We need a lid for the battery bay in a drone's back, opened by a herder in gloves at every battery change. Origin: middle of the bay's sill, y forward, z up, mm.

The lid drops into a recess 204 × 330 with 30 corners, over an opening 168 × 312. Its top continues the body: 48 above the sill in the middle, 32 at the front edge, 19 at the rear. Four M4 screws at x ±95, y −101 and 99 clamp it on 10 mm stops that stand 2.7 high. Foam round the opening seals against it at that height. The screws must stay with the lid, on washers 6.5 × 0.8. Behind the lid the body has a finger scoop 26 wide and 13 long.

A satellite receiver, 36 × 36 × 12, hangs at y 109, z 17 on two 2.2 screws 46 apart across. Suction in cruise is about 42 N. Snow and rain; 20 a year.

Suction leaves only about 10 N for each screw, so stiffness at the seal matters more than strength. A sintered PA12 shell follows the body's double curve without a mould and lets radio signals through to the receiver.

The lid is 202.8 × 328.8 mm, which leaves 0.6 mm all round. A flat rim 3 mm thick presses on the foam, and above it the skin is 1.4 mm. Each screw stands in a solid block at the lid's side with 5 mm between stop and head.

The holes are 4.8 mm. Across the 276 mm diagonal, two printed pieces can differ by most of a millimetre, and tight holes would jam. The washers are bonded in with the lid screwed down, in line with the threaded inserts in the stops. Until then they must shift as far as the screws, so their recesses are 7.3 mm.

At the rear edge a grip 4 mm deep faces the body's scoop, but a gloved finger can't get into it: lid and scoop leave 13.6 mm, and a fingertip in a winter glove is about 18 mm thick. So the herder lifts the lid by a loop of 2 mm cord that stands 40 mm out. Its ends pass down through the lip into the grip, by two 2.5 mm holes 18 mm apart and 2.5 mm from the rear edge, and are knotted below. The grip lies outside the seal, so these holes let no water into the bay. Two posts inside carry the receiver.

The model, in CadQuery:

```python
"""Hatch, in the body's frame: the middle of the bay's sill lies at (0, -4, 188)."""

import cadquery as cq
from math import copysign, cos, hypot, pi, sin

BODY = [
    (446, 7, 66, 75, 2.2), (440, 27, 54, 89, 2.2), (425, 52, 42, 107, 2.3), (400, 78, 30, 127, 2.3), (360, 105, 18, 151, 2.4),
    (300, 130, 8, 178, 2.5), (230, 147, 2, 203, 2.6), (150, 155, 0, 223, 2.6), (70, 156, 3, 234, 2.6), (-20, 151, 13, 236, 2.6),
    (-110, 143, 33, 223, 2.6), (-195, 134, 60, 200, 2.7), (-280, 125, 86, 172, 3), (-370, 119, 108, 146, 3.4), (-420, 117, 118, 134, 3.6),
    (-454, 116, 122, 126, 3.6),
]
WALL = 1.4
HATCH_Y, HATCH_W, HATCH_L, HATCH_R, HATCH_GAP = -4, 204, 330, 30, 0.6
OPENING_W, OPENING_L, OPENING_R, SILL_Z, SILL_T = 168, 312, 10, 188, 3
GASKET_FITTED = 2.7
SCOOP_W = 26
GRIP_Z = (194, 203)
GRIP_DEPTH = 4
LOOP_HOLES, LOOP_EDGE, LOOP_HOLE_D = 18, 2.5, 2.5  # holes for a pull loop of 2 mm cord, knotted in the grip: pitch, distance from the rear edge, diameter
RETAINER_D, RETAINER_T, RETAINER_PLAY = 6.5, 0.8, 0.8  # keeps a hatch screw in the hatch; its bond sets with the hatch screwed down, in line with the insert
HATCH_SCREWS = [(x, y) for x in (-95, 95) for y in (-105, 95)]
GPS_Y = 105
GPS_Z = 205
GPS_HOLES = 46
M4_COARSE = 4.8
PILOT_D = 1.7


def rods(points, low, high, d):
    """Round bosses or bores between two heights."""
    return cq.Workplane("XY", origin=(0, 0, low)).pushPoints(points).circle(d / 2).extrude(high - low)


def block(xs, ys, zs):
    """A pad or pocket between limits on the three axes."""
    sizes = [max(v) - min(v) for v in (xs, ys, zs)]
    return cq.Workplane("XY").box(*sizes, centered=False).translate((min(xs), min(ys), min(zs)))


def plate(z, w, l, r, depth):
    """A pad or pocket with round corners, standing over the middle of the hatch."""
    return cq.Workplane("XY", origin=(0, HATCH_Y, z)).rect(w, l).extrude(depth).edges("|Z").fillet(r)


def both(v):
    return -v, v


def oval(y, w, low, high, n):
    """A section across y: an ellipse if n is 2."""
    middle, h = (low + high) / 2, (high - low) / 2
    turns = [(sin(k * pi / 24), cos(k * pi / 24)) for k in range(25)]
    reach = [(s**n + abs(c) ** n) ** (-1 / n) for s, c in turns]
    halves = []
    for side in (1, -1):
        points = [cq.Vector(side * w * s * r, y, middle + side * h * c * r) for (s, c), r in zip(turns, reach)]
        tangents = [cq.Vector(way * side * w * pi / 24, 0, 0) for way in (1, -1)]
        halves.append(cq.Edge.makeSpline(points, tangents=tangents, parameters=list(range(25)), scale=False))
    return cq.Wire.assembleEdges(halves)


def hull(rows):
    return cq.Workplane(obj=cq.Solid.makeLoft([oval(*row) for row in rows]))


def inside(rows, wall):
    """The rows of the room behind a wall of even thickness."""
    room = []
    for k, (y, w, low, high, n) in enumerate(rows):
        a, b = rows[max(k - 1, 0)], rows[min(k + 1, len(rows) - 1)]
        side, floor, roof = (wall * hypot(1, (b[i] - a[i]) / (b[0] - a[0])) for i in (1, 2, 3))
        room.append((y, w - side, low + floor, high - roof, n))
    return room


HATCH_RIM = SILL_Z + GASKET_FITTED
HATCH_SEAT = SILL_Z + GASKET_FITTED + 5


def make_hatch():
    w, l, r = HATCH_W - 2 * HATCH_GAP, HATCH_L - 2 * HATCH_GAP, HATCH_R - HATCH_GAP
    rear = HATCH_Y - l / 2
    gps_holes = [(x, GPS_Y) for x in both(GPS_HOLES / 2)]
    loop_holes = [(x, rear + LOOP_EDGE) for x in both(LOOP_HOLES / 2)]

    room = hull(inside(BODY, WALL)[1:-1]).intersect(
        plate(HATCH_RIM + SILL_T, w - 2 * WALL, l - 2 * WALL, r - WALL, 80), clean=False
    )
    for x, y in HATCH_SCREWS:
        room = room.cut(block((x - 6 * copysign(1, x), 120 * copysign(1, x)), (y - 6, y + 6), (SILL_Z, 260)), clean=False)
    room = room.cut(
        block(both(SCOOP_W / 2 + WALL), (HATCH_Y - l, rear + GRIP_DEPTH + WALL), (SILL_Z, 260)), clean=False
    ).cut(rods(gps_holes, GPS_Z, 260, 7), clean=False)

    return (
        hull(BODY)
        .intersect(plate(HATCH_RIM, w, l, r, 80), clean=False)
        .cut(room, clean=False)
        .cut(plate(HATCH_RIM - 1, OPENING_W, OPENING_L, OPENING_R, SILL_T + 2), clean=False)
        .cut(block(both(SCOOP_W / 2), (HATCH_Y - l, rear + GRIP_DEPTH), GRIP_Z), clean=False)
        .cut(rods(loop_holes, GRIP_Z[1] - 1, 260, LOOP_HOLE_D), clean=False)
        .cut(rods(HATCH_SCREWS, SILL_Z, 260, M4_COARSE), clean=False)
        .cut(rods(HATCH_SCREWS, SILL_Z, HATCH_RIM + RETAINER_T + 0.4, RETAINER_D + RETAINER_PLAY), clean=False)
        .cut(rods(HATCH_SCREWS, HATCH_SEAT, 260, 8.6), clean=False)
        .cut(rods(gps_holes, GPS_Z - 1, GPS_Z + 6.5, PILOT_D), clean=False)
    )


result = make_hatch()
```
